Between a drone's soft rubber mounts and its tilting camera pod goes a small carrier. Let the origin lie midway between the two front mounts, at the shoulders on which the carrier rests, with +y toward the tail: the mounts are at (±12.1, 0) and (0, 14.1), and each has a neck 3.2 mm across and 1.3 mm long. The pod is 14.0 mm wide and pivots on two 1.4 mm countersunk side screws with 2.5 mm heads, 3.2 mm aft and 4.5 mm up. Its flat back lies 4.5 mm behind the pivot, and a cover 10 mm wide, from which the camera's lead comes, stands out 3.8 mm behind that. The tilt must end at 15 and 50 degrees above level and stay where it is clamped. A 1 mm camera lead dives past the rear at x = -3.8. Away from the level of the mounts, fixed walls stand 9.2 mm either side of the centre line, and 1 mm must stay free for shaking. A crash loads the pod with about 13 N. The yearly number is 20,000.

The carrier has to be light and slim, so I mould it in nylon as two upright cheeks joined by a bridge at the rear. The cheeks are 1.2 mm thick at most and 16.4 mm over their outsides, which leaves the 1 mm for shaking.

Two ears and the bridge are 1.3 mm thick, the length of the mounts' necks, and have 3.2 mm holes into which the necks are pulled.

The pivot holes are countersunk so that the screw heads lie flush and take nothing from the free space. Side pins in the mould form them. Tightening the screws clamps the cheeks to the pod.

A rib inside each cheek ends the tilt. It has two faces, cut to the position of the pod's flat back at 15 and at 50 degrees, so one rib serves both ends. A notch 2 mm wide and 2 mm deep in the bridge lets the lead dive when the camera looks low.

The part in FreeCAD (millimetres):

```python
"""Camera cradle. The brief's origin lies at (0, -55, 27) here; the axes point the same way."""

import math
import FreeCAD as App
import Part
from FreeCAD import Vector

DRAFT = 0.7  # degrees, on all mouldings
SLOPE = math.tan(math.radians(DRAFT))
MOTOR_SCREW_CLEAR = 1.6
DAMPERS = [(12.1, -55), (-12.1, -55), (0, -40.9)]
CAMERA_AT, CAMERA_TILT = Vector(0, -56.7, 30.6), 35
CAMERA = App.Placement(CAMERA_AT, App.Rotation(Vector(1, 0, 0), 90 - CAMERA_TILT))
BEZEL_HALF = 7
PIVOT_Y = 3.5
PIVOT_Z = -3.5
PIVOT_HEAD = 2.5
TILT_RANGE, TILT_STOP = (15, 50), (6.4, -49.5, -45.6)  # a rib inside each cheek ends the tilt: its inner face, front and back
PIVOT = CAMERA.multVec(Vector(0, PIVOT_Y, PIVOT_Z))
HOLDER_BACK = -8
CRADLE_T, EAR_Z, EAR_T, EAR_R = 1.1, 27, 1.3, 2.7
CRADLE_CHEEK = [(-60.2, 23.4), (-51.5, 35.8), (-48.2, 35.8), (-42.4, EAR_Z + EAR_T), (-42.4, EAR_Z), (-46.5, EAR_Z - 0.4), (-53, 21.6), (-58, 21.6)]
CAMERA_LEAD_X, LEAD_NOTCH = -3.8, (2, 2)  # width and depth of the notch that lets the camera's lead dive under the cradle's bridge at low tilt
DAMPER_HOLE = 3.2


def polygon(points):
    return Part.makePolygon(points + points[:1])


def outline(points, radii, z):
    """A polygon at height z, its corners rounded each by a list."""
    corners = [Vector(x, y, z) for x, y in points]
    bends = []
    for i, (corner, r) in enumerate(zip(corners, radii)):
        if not r:
            bends.append((corner, corner, corner))
            continue
        back = (corners[i - 1] - corner).normalize()
        ahead = (corners[(i + 1) % len(corners)] - corner).normalize()
        half = back.getAngle(ahead) / 2
        reach = r / math.tan(half)
        middle = corner + (back + ahead).normalize() * (r / math.sin(half) - r)
        bends.append((corner + back * reach, middle, corner + ahead * reach))
    edges = []
    for (start, middle, end), following, r in zip(bends, bends[1:] + bends[:1], radii):
        if r:
            edges.append(Part.Arc(start, middle, end).toShape())
        edges.append(Part.LineSegment(end, following[0]).toShape())
    return Part.Face(Part.Wire(edges))


def drafted(x0, x1, y0, y1, z0, z1):
    """A rectangle at z0, drawn out to z1 and narrowing on its way."""
    wires = []
    for z, less in ((z0, 0), (z1, abs(z1 - z0) * SLOPE)):
        wires.append(polygon([
            Vector(x0 + less, y0 + less, z),
            Vector(x1 - less, y0 + less, z),
            Vector(x1 - less, y1 - less, z),
            Vector(x0 + less, y1 - less, z),
        ]))
    return Part.makeLoft(wires, True, True)


def across_x(points, half):
    """A profile in y and z, drawn out to both sides."""
    face = Part.Face(polygon([Vector(-half, y, z) for y, z in points]))
    return face.extrude(Vector(2 * half, 0, 0))


def across_y(points, half):
    """A profile in x and z, drawn out fore and aft."""
    face = Part.Face(polygon([Vector(x, -half, z) for x, z in points]))
    return face.extrude(Vector(0, 2 * half, 0))


def both_sides(part):
    return [part, part.mirror(Vector(0, 0, 0), Vector(1, 0, 0))]


PIVOT_SEATS = [
    App.Placement(PIVOT, App.Rotation(Vector(0, 1, 0), side * 90))
    * App.Placement(Vector(0, 0, BEZEL_HALF + CRADLE_T + 0.05), App.Rotation())
    for side in (1, -1)
]


def pivot_hole():
    """Countersunk from z = 0, so that no head takes from the pod's 1 mm of travel."""
    bore, head = MOTOR_SCREW_CLEAR / 2, PIVOT_HEAD / 2
    bottom, neck = -CRADLE_T - 0.4, bore - head
    shank = Part.makeCylinder(bore, neck - bottom, Vector(0, 0, bottom))
    sink = Part.makeCone(bore, head + 0.2, 0.2 - neck, Vector(0, 0, neck))
    return shank.fuse(sink)


def make_camera_cradle():
    inner, (front, _, rear) = BEZEL_HALF, DAMPERS
    waist = EAR_Z + EAR_T / 2

    ends = [(z, abs(z - waist) * SLOPE) for z in (20, waist, 38)]
    section = [(inner + less, z) for z, less in ends] + [(inner + CRADLE_T + 0.1 - less, z) for z, less in ends[::-1]]
    cheek = across_x(CRADLE_CHEEK, 10).common(across_y(section, 70))

    x, y0, y1 = TILT_STOP
    stop = drafted(x, inner + 0.5, y0, y1, waist, 33)
    for tilt in TILT_RANGE:
        # the pod's flat back, at each end of the tilt
        pod = Part.makeBox(20, 20, 10, Vector(-10, -10, HOLDER_BACK - PIVOT_Z))
        turn = App.Placement(PIVOT, App.Rotation(Vector(1, 0, 0), 90 - tilt))
        stop = stop.cut(pod.transformed(turn.toMatrix()))

    up = Vector(0, 0, EAR_T)
    ear_points = [(inner + 0.5, front[1] - 1.2), (front[0], front[1] - EAR_R - 0.6), (front[0] + EAR_R, front[1] - EAR_R / 2), (front[0] + EAR_R, front[1] + EAR_R * 0.8), (inner + 0.5, front[1] + 7.5)]
    ear = outline(ear_points, [0, 0.6, 1, 1.5, 0], EAR_Z).extrude(up)
    half_bridge = [(inner + 0.5, rear[1] - EAR_R - 0.2), (inner + 0.5, rear[1] - 1), (2, rear[1] + EAR_R)]
    bridge_points = half_bridge + [(-x, y) for x, y in half_bridge[::-1]]
    bridge = Part.Face(polygon([Vector(x, y, EAR_Z) for x, y in bridge_points])).extrude(up)

    wide, deep = LEAD_NOTCH
    edge_y = half_bridge[0][1]
    notch_end = edge_y + deep - wide / 2
    notch = Part.makeBox(wide, notch_end - edge_y + 1, EAR_T + 2, Vector(CAMERA_LEAD_X - wide / 2, edge_y - 1, EAR_Z - 1))
    notch = notch.fuse(Part.makeCylinder(wide / 2, EAR_T + 2, Vector(CAMERA_LEAD_X, notch_end, EAR_Z - 1)))
    bridge = bridge.cut(notch)

    plate = bridge.multiFuse(both_sides(ear))
    for x, y in DAMPERS:
        plate = plate.cut(Part.makeCylinder(DAMPER_HOLE / 2, EAR_T + 2, Vector(x, y, EAR_Z - 1)))

    cradle = plate.multiFuse(both_sides(cheek) + both_sides(stop))
    for seat in PIVOT_SEATS:
        cradle = cradle.cut(pivot_hole().transformed(seat.toMatrix()))
    return cradle.removeSplitter()


result = make_camera_cradle()
Part.show(result)
```
